- Upper half of a folding quadcopter arm; it houses motor and gear.
- Datum: rotor axis at the ground; y along the arm to the hinge, z up.
- Cover: joins at z = 2.7. It has a locating lip 11.6 mm across round the rotor axis, and 1.4 mm screws at (0, −7.5) and (−5.0, 7.2).
- Rotor: shaft 1.5 mm; upper bush 3.0 across, 1.5 long, from z = 6.3. The turning hub begins at z = 9.3.
- Gear: crown gear on the shaft, 10.1 mm across, teeth up to z = 3.6; its 3.2 mm hub ends at z = 6.2. The motor's pinion is 3.1 mm across, from y = 3.5 to 6.1.
- Rotor guard (not in the set): sits on a ledge 9 mm wide at z = 6.3, from y = −2.7 outward, with two 1.1 mm holes at (±2.3, −4.0).
- Motor: 6 mm across, from y = 7.4 to 22.4, axis z = 4.6; gives off 0.5 W. Two 0.6 mm leads leave beside the hinge, 70° from +x.
- Hinge: 3.2 mm post at y = 45.2, ceiling at z = 7.2. The open arm's −x flank meets a stop 2.2 to 5.1 mm from the hinge, above z = 5.
- Loads: lift 0.25 N, rotor torque 4 mN m, knocks.
- Yearly: 100,000.

The arm is an open trough, so motor, shaft and leads can be laid in before the cover closes it. ABS suits the knocks, and moulding gives all the seats at once with walls of 1.0 to 1.1 mm.

Two ribs, bored to 6.06 mm, hold the motor at y = 11.7 and 18.5 with room for glue; two more stop its ends. Four slots on each side of the roof let the heat out. They run straight up through the sloping shoulder, in the direction the mould opens.

A boss under the pod's roof is bored to 2.96 mm, a press fit for the bush. The pod ends at z = 8.8, 0.5 mm under the hub. A rebate takes the cover's lip, which keeps both bushes in line.

Toward the hinge the arm drops to a flat root with its top at z = 7.15, 0.05 mm under the ceiling, so it can hardly rock. The post stands in a 3.32 mm hole.

The part in CadQuery (millimetres):

```python
"""Rear arm right."""

import math
import cadquery as cq

WALL = 1.0
RIB = 1.2
DRAFT = 1.0
LEAST_DRAFT = 0.6
GRIP = 0.04
CLOSE_PLAY = 0.12
GLUE_GAP = 0.06
PILOT = 1.1
POD_R = 6.3
POD_TOP = 8.8
POD_LEDGE = 6.3
SEAM = 2.7
ARM_HALF = 4.2
ARM_FLAT = 1.8
ARM_SIDE = 6.4
ARM_TOP = 8.8
ARM_WALL = 1.1
REAR_LENGTH = 45.2
ROOT_R = 4.5
REAR_ROOT_TOP = 7.15
REAR_STEP = 5.4  # from the hinge to the thick part
LUGS = [(0, -7.5), (5.0, 7.2)]
LUG_D = 3.0
LUG_TOP = 7.1
REGISTER_R, REGISTER_HEIGHT = 5.8, 0.6  # a lip round the pod's cover enters the arm, and lines the two bushes up
LEAD_WAY = (2.6, 3.65, 1.4)  # the leads' groove
VENTS, VENT_FIRST, VENT_PITCH, VENT_WIDTH = 4, 10.0, 3.4, 1.1
GUARD_HOLES, GUARD_POCKET = [(-2.3, -4.0), (2.3, -4.0)], -2.7
POST = 3.2
REAR_LEAD_EXIT = 110
MOTOR_D = 6.0
MOTOR_LENGTH = 15.0
MOTOR_Y = 7.4
MOTOR_Z = 4.6
SADDLES = (11.7, 18.5)
SHAFT_D = 1.5
BUSH_D, BUSH_LENGTH, BUSH_Z, BUSH_PROUD = 3.0, 1.5, (0.5, 6.3), 0.25

HINGE = (0, REAR_LENGTH)
THICK_END = REAR_LENGTH - REAR_STEP


def block(x0, x1, y0, y1, start, end, taper=DRAFT):
    """A rectangular block that narrows by its draft from start to end."""
    return (
        cq.Workplane("XY", origin=((x0 + x1) / 2, (y0 + y1) / 2, start))
        .rect(x1 - x0, y1 - y0)
        .extrude(end - start, taper=taper)
    )


def turned(profile, at=(0, 0)):
    """A profile of (radius, height) revolved about an upright axis."""
    return (
        cq.Workplane("XZ", origin=(*at, 0))
        .polyline(profile).close()
        .revolve(360, (0, 0), (0, 1))
    )


def peg(d, start, end, at=(0, 0), taper=DRAFT, lead=0):
    """A round boss or core pin, d across at its start; lead chamfers the end, or if negative widens the start."""
    way, tip = math.copysign(1, end - start), d / 2 - abs(end - start) * math.tan(math.radians(taper))
    foot = [(d / 2 - lead, start), (d / 2, start - way * lead)] if lead < 0 else [(d / 2, start)]
    top = [(tip, end - way * lead), (tip - lead, end)] if lead > 0 else [(tip, end)]
    return turned([(0, start), *foot, *top, (0, end)], at)


def bore(d, start, end, at=(0, 0), lead=0):
    return peg(d, start, end, at, 0, -lead)


def pilot(start, end, at=(0, 0), d=PILOT):
    """The drafted hole in which a screw forms its thread."""
    return peg(d + 0.04, start, end, at, LEAST_DRAFT)


def arm_section(wall):
    slope = math.tan(math.radians(DRAFT))
    wall *= ARM_WALL / WALL
    half = [
        (ARM_HALF - wall, SEAM),
        (ARM_HALF - wall - slope * (ARM_SIDE - SEAM), ARM_SIDE - 0.42 * wall),
        (ARM_FLAT - 0.42 * wall, ARM_TOP - wall),
    ]
    return half + [(-x, z) for x, z in reversed(half)]


def arm_form(wall=0.0, cove=0.0):
    """An arm's skin above the seam, or the room inside it, whose corners are rounded by cove."""
    side = wall * ARM_WALL / WALL

    # thick part
    body = cq.Workplane("XZ").polyline(arm_section(wall)).close().extrude(-HINGE[1])
    if cove:
        body = body.edges("|Y").edges("not <Z").fillet(2 * cove)
    body = body.intersect(block(-6, 6, -1, THICK_END - 1.1 * wall, SEAM, ARM_TOP + 1))

    # flat root with its round end
    root = block(
        -ARM_HALF + side, ARM_HALF - side, THICK_END - 4 + side, HINGE[1] - side, SEAM, REAR_ROOT_TOP - wall
    ).union(peg(2 * (ROOT_R - wall), SEAM, REAR_ROOT_TOP - wall, HINGE))
    if cove:
        root = root.faces(">Z").edges().fillet(cove)

    # pod, with the guard's pocket down to a ledge
    dome = turned([
        (0, SEAM),
        (POD_R - wall, SEAM),
        (POD_R - wall - 0.1, POD_TOP - 1.5 - 0.4 * wall),
        (POD_R - 1.6 - 0.4 * wall, POD_TOP - wall),
        (0, POD_TOP - wall),
    ])
    ledge = POD_LEDGE - wall
    y0, y1 = -12, GUARD_POCKET + wall
    pocket = cq.Sketch().rect(2 * (4.5 + wall), y1 - y0).vertices().fillet(2.0 + wall)
    pod = dome.cut(
        cq.Workplane("XY", origin=(0, (y0 + y1) / 2, POD_TOP + 0.1))
        .placeSketch(pocket)
        .extrude(ledge - 2 * cove - POD_TOP - 0.1, taper=DRAFT)
    )
    if cove:  # the pocket is cut deeper, and filled up to the ledge with a round-edged disc
        disc = dome.intersect(block(-7, 7, -7, 7, SEAM, ledge, 0))
        pod = pod.union(disc.faces(">Z").edges().fillet(cove))

    return body.union(root).union(pod)


def vents(x0, x1, floor):
    """Slots on both sides of the arm, from x0 to x1, open to the top."""
    return (
        cq.Workplane("XY", origin=(0, VENT_FIRST + (VENTS - 1) * VENT_PITCH / 2, floor))
        .rarray(x0 + x1, VENT_PITCH, 2, VENTS)
        .rect(x1 - x0, VENT_WIDTH)
        .extrude(ARM_TOP + 0.1 - floor)
    )


def register(grow=0.0):
    """The rebate in the arm for the lip round the pod's cover. It ends short of the arm's mouth."""
    lip = peg(2 * (REGISTER_R + grow), SEAM, SEAM + REGISTER_HEIGHT + 4 * grow, lead=0.15)
    lip = lip.cut(bore(2 * (POD_R - WALL) - 20 * grow, SEAM + 1, SEAM))
    return lip.cut(block(-8, 8, 3.4 + 6 * grow, 8, SEAM + 1, SEAM))


def motor_rib(y, d):
    """A rib across the arm, with the motor's way into it."""
    across = cq.Workplane("XZ", origin=(0, y + 1, 0))
    room = across.polyline(arm_section(WALL / 2)).close().extrude(2)
    bed = (
        across.moveTo(-d / 2 - 0.04, SEAM - 0.1)
        .lineTo(-d / 2, MOTOR_Z)
        .threePointArc((0, MOTOR_Z + d / 2), (d / 2, MOTOR_Z))
        .lineTo(d / 2 + 0.04, SEAM - 0.1)
        .close()
        .extrude(2)
    )
    rib = block(-4.5, 4.5, y - RIB / 2, y + RIB / 2, ARM_TOP, SEAM + 0.9, LEAST_DRAFT)
    return rib.intersect(room).cut(bed)


arm = arm_form()
for at in LUGS:
    lug = turned([(0, SEAM), (LUG_D / 2, SEAM), (LUG_D / 2 - 0.07, LUG_TOP), (0, LUG_TOP)], at)
    arm = arm.union(lug.faces(">Z").edges().fillet(0.5))
arm = arm.cut(arm_form(WALL, WALL / 2))

# the slots through the roof, and their outer ends, which run down to the arm's side
vent_edge = ARM_HALF - ARM_WALL - 0.1
arm = arm.cut(vents(ARM_FLAT - 0.4, vent_edge, SEAM))
arm = arm.cut(vents(vent_edge, ARM_HALF + 0.2, ARM_SIDE + 0.05))
arm = arm.cut(register(0.02))

lead_notch = (
    block(LEAD_WAY[0], ROOT_R + 0.6, -1.1, 1.1, SEAM, SEAM + LEAD_WAY[2], 3)
    .rotate((0, 0, 0), (0, 0, 1), REAR_LEAD_EXIT)
    .translate((*HINGE, 0))
)
arm = arm.cut(lead_notch)

# upper bush
arm = arm.union(peg(BUSH_D + 2 * WALL + 0.2, POD_TOP - 0.5, BUSH_Z[1] + BUSH_PROUD))
arm = arm.cut(bore(BUSH_D - GRIP, BUSH_Z[1] + BUSH_PROUD, BUSH_Z[1] + BUSH_LENGTH, lead=0.2))
arm = arm.cut(bore(SHAFT_D + 0.8, BUSH_Z[1], POD_TOP))

beds = [(y, MOTOR_D + GLUE_GAP) for y in SADDLES] + [
    (MOTOR_Y - RIB / 2 - 0.05, 3.2),
    (MOTOR_Y + MOTOR_LENGTH + RIB / 2 + 0.05, 3.2),
]
for y, d in beds:  # saddles and end stops of the motor
    arm = arm.union(motor_rib(y, d))

for at in LUGS:
    arm = arm.cut(pilot(SEAM, SEAM + 3.35, at))
for at in GUARD_HOLES:
    arm = arm.cut(bore(PILOT, POD_LEDGE - 1.5, POD_LEDGE + 0.1, at))
arm = arm.cut(bore(POST + CLOSE_PLAY, REAR_ROOT_TOP, SEAM, HINGE, lead=0.2))

result = arm.mirror("YZ")
```
